The turning half of a flat motor carries the magnet ring and is the output face. Heights are from the motor's mounting face, and the top limit is 28.

- On top: eight M3 on a 35 mm circle, four M3 on 25 mm, an 11 mm centring bore, and at least 6 mm clear right through.
- Two bearings of 15 mm bore, from 2.5 to 7.5 and 10.5 to 15.5. A shim on the upper one ends at 15.7. A cap from below clamps the inner rings and needs two M2 threads on a 10.8 mm circle; its pilot reaches 3.4.
- Steel ring: bore 84.8, outside 87, top at 18.
- 42 magnets, 5 mm wide, tops at 16.7, to be evenly spaced while their glue sets.
- Fixed coils reach 18.7 at radius 39.

It passes 2.8 N m, carries 25 N and turns at 5,290 rpm. Yearly need: 1,500.

Shaft and bell are one piece of aluminium 7075-T6, so no joint can slip or tilt. Shaft and ring spigot are turned in one chucking and run true to each other. Dish, comb, spokes and holes are milled, then the piece is anodised.

The shaft is 14.99 mm and ends at 3.9, 0.5 mm short of the cap's pilot, so the cap clamps the bearings and not the shaft. The 11 mm bore stops at height 10, above the M2 holes, and goes on as 6.8 mm.

The face lies at 25. Under it a 4.5 mm pad gives the M3 threads one and a half diameters. Twelve spokes, 3.5 mm wide and at least 2.6 mm thick, see about 20 MPa at 2.8 N m (5.8 N each over 18.5 mm) and pass about 1 mm above the coils. The openings between them let air through.

On the spigot, 42 notches 5.2 mm wide and 1 mm deep space the magnets.

The part in CadQuery (millimetres):

```python
"""Rotor bell. Output face, six pairs of spokes, rim with the magnet comb, and the hollow shaft."""

import math
import cadquery as cq

OUTER_R = 43.5
HEIGHT = 25
LEAD_IN = 0.3
GLUE_GAP = 0.02
TAP_MOUTH = 0.2
RIM_EDGE = 0.15  # bevel on the outer edge of the bell's rim
PITCH = {2: 0.4, 3: 0.5, 4: 0.7}
BEARING_BORE = 15
BEARING_W = 5
LOWER_BEARING_Z = 2.5
SPACER_Z = LOWER_BEARING_Z + BEARING_W
SPACER_L = 3
UPPER_BEARING_Z = SPACER_Z + SPACER_L
SHIM_Z = UPPER_BEARING_Z + BEARING_W
SHIM_T = 0.2
STACK_Z, STACK_H = 8.7, 8
STACK_TOP = STACK_Z + STACK_H
TOE = 0.2  # how far above the rim's top a spoke's underside meets the rim's inner wall
RING_TOP = 18
RING_BORE_R = 42.4
POLES = 42
MAGNET_W = 5
FACE_R = 21
BELL_KNEE = (40.5, 22.1)
BELL_RIM_R, BELL_RIM_TOP = 40, 19.3
HUB_Z, HUB_R = 20.5, 20.5  # pad under the tapped holes
WEB_Z, WEB_R = 21.8, 25  # underside of the spokes at their root
SPIGOT_BORE_R, SPIGOT_R = 41.3, RING_BORE_R - GLUE_GAP
COMB_H, COMB_GAP = 1, MAGNET_W + 0.2  # fingers that space the magnets while their glue sets
BELL_PAIRS, BELL_SPOKE_W, BELL_SLOT_W = 6, 3.5, 7
BELL_WINDOW_R, BELL_CORNER, BELL_EDGE = 21.5, 3.1, 0.3
FACE_HOLES = [(3, 35, 8, 0), (3, 25, 4, 0)]  # thread, bolt circle, count, first angle
SHAFT_D = BEARING_BORE - 0.01  # slides into the 6802s, g6
SHAFT_END_Z, SHOULDER_Z, SHOULDER_D = 3.9, SHIM_Z + SHIM_T, 17.5  # the end stays 0.5 off the cap
BORE_D, BORE_FLOOR_Z, THROUGH_D = 11, 10, 6.8
SCREW_D = 2
SCREW_CIRCLE = 10.8
SCREW_ANGLE = 90
SCREW_TAP_DEPTH, SCREW_DRILL_DEPTH = 3.8, 4.8
CLEAR_R = OUTER_R + 4  # the windows are open to the outside, and run out to here


def turned(x, y, angle):
    c, s = math.cos(math.radians(angle)), math.sin(math.radians(angle))
    return x * c - y * s, x * s + y * c


def slot_window(start, width, corner):
    """The window between the two spokes of a pair, along +x."""
    return (
        cq.Workplane("XY", origin=(start, 0, BELL_RIM_TOP))
        .box(CLEAR_R + corner - start, width, HEIGHT, centered=(False, True, False))
        .edges("|Z")
        .fillet(corner)
    )


def wedge_corners(angle, first, second):
    """Apex and outer corners of the window between a flank `first` left of +x and a flank `second` right of `angle`."""
    apex_x = (second + first * math.cos(math.radians(angle))) / math.sin(math.radians(angle))
    return [(apex_x, first), (CLEAR_R, first), turned(2 * CLEAR_R, 0, angle / 2), turned(CLEAR_R, -second, angle)]


COMB_Z = STACK_TOP - COMB_H
BELL_PROFILE = [
    (THROUGH_D / 2, SHAFT_END_Z), (SHAFT_D / 2 - LEAD_IN, SHAFT_END_Z), (SHAFT_D / 2, SHAFT_END_Z + LEAD_IN),
    (SHAFT_D / 2, SHOULDER_Z), (SHOULDER_D / 2, SHOULDER_Z), (SHOULDER_D / 2, HUB_Z), (HUB_R, HUB_Z), (HUB_R, WEB_Z),
    (WEB_R, WEB_Z), (BELL_RIM_R, BELL_RIM_TOP + TOE), (BELL_RIM_R, RING_TOP), (SPIGOT_BORE_R, RING_TOP),
    (SPIGOT_BORE_R, COMB_Z), (SPIGOT_R - LEAD_IN, COMB_Z), (SPIGOT_R, COMB_Z + LEAD_IN), (SPIGOT_R, RING_TOP),
    (OUTER_R, RING_TOP), (OUTER_R, BELL_RIM_TOP - RIM_EDGE), BELL_KNEE, (FACE_R, HEIGHT),
    (BORE_D / 2 + TAP_MOUTH, HEIGHT), (BORE_D / 2, HEIGHT - TAP_MOUTH), (BORE_D / 2, BORE_FLOOR_Z), (THROUGH_D / 2, BORE_FLOOR_Z)]
BELL_FLANK = BELL_SLOT_W / 2 + BELL_SPOKE_W
BELL_WEDGE = wedge_corners(360 / BELL_PAIRS, BELL_FLANK, BELL_FLANK)
FIRST_PAIR = 90


def bell_windows():
    """The slot of a pair, and the wedge between it and the next pair."""
    inner_corners = cq.selectors.BoxSelector((0, 0, -1), (BELL_WINDOW_R, BELL_WINDOW_R, 1))
    outline = (
        cq.Sketch()
        .polygon([*BELL_WEDGE, BELL_WEDGE[0]])
        .circle(BELL_WINDOW_R, mode="s")
        .vertices(inner_corners)
        .fillet(BELL_CORNER)
    )
    wedge = cq.Workplane("XY", origin=(0, 0, BELL_RIM_TOP)).placeSketch(outline).extrude(HEIGHT)
    return slot_window(BELL_WINDOW_R, BELL_SLOT_W, BELL_CORNER), wedge


def is_window_edge(edge):
    """True for the upper edges of the windows, between the knee and the output face."""
    ends = (edge.startPoint(), edge.endPoint())
    return edge.Center().z > BELL_KNEE[1] + 0.01 and all(
        p.z > BELL_KNEE[1] - 0.01 and math.hypot(p.x, p.y) > FACE_R + 0.1 for p in ends
    )


bell = cq.Workplane("XZ").polyline(BELL_PROFILE).close().revolve(360, (0, 0, 0), (0, 1, 0))

slot, wedge = bell_windows()
for i in range(BELL_PAIRS):
    angle = FIRST_PAIR + i * 360 / BELL_PAIRS
    for window in (slot, wedge):
        bell = bell.cut(window.rotate((0, 0, 0), (0, 0, 1), angle))
bell = bell.edges().filter(is_window_edge).chamfer(BELL_EDGE)

comb_gaps = (
    cq.Workplane("XY", origin=(0, 0, COMB_Z))
    .polarArray(SPIGOT_R, 0, 360, POLES)
    .rect(COMB_GAP, COMB_GAP)
    .extrude(COMB_H)
)
bell = bell.cut(comb_gaps)

face = cq.Workplane("XY", origin=(0, 0, HEIGHT))
for d, circle, count, first in FACE_HOLES:
    bell = (
        bell.copyWorkplane(face)
        .polarArray(circle / 2, first, 360, count)
        .cskHole(d, d + 2 * TAP_MOUTH, 90, HEIGHT - HUB_Z)
    )

shaft_end = cq.Workplane(cq.Plane((0, 0, SHAFT_END_Z), (1, 0, 0), (0, 0, -1)))
for d, depth in [(SCREW_D, SCREW_TAP_DEPTH), (SCREW_D - PITCH[SCREW_D], SCREW_DRILL_DEPTH)]:
    bell = (
        bell.copyWorkplane(shaft_end)
        .polarArray(SCREW_CIRCLE / 2, SCREW_ANGLE, 360, 2)
        .hole(d, depth)
    )

result = bell
```
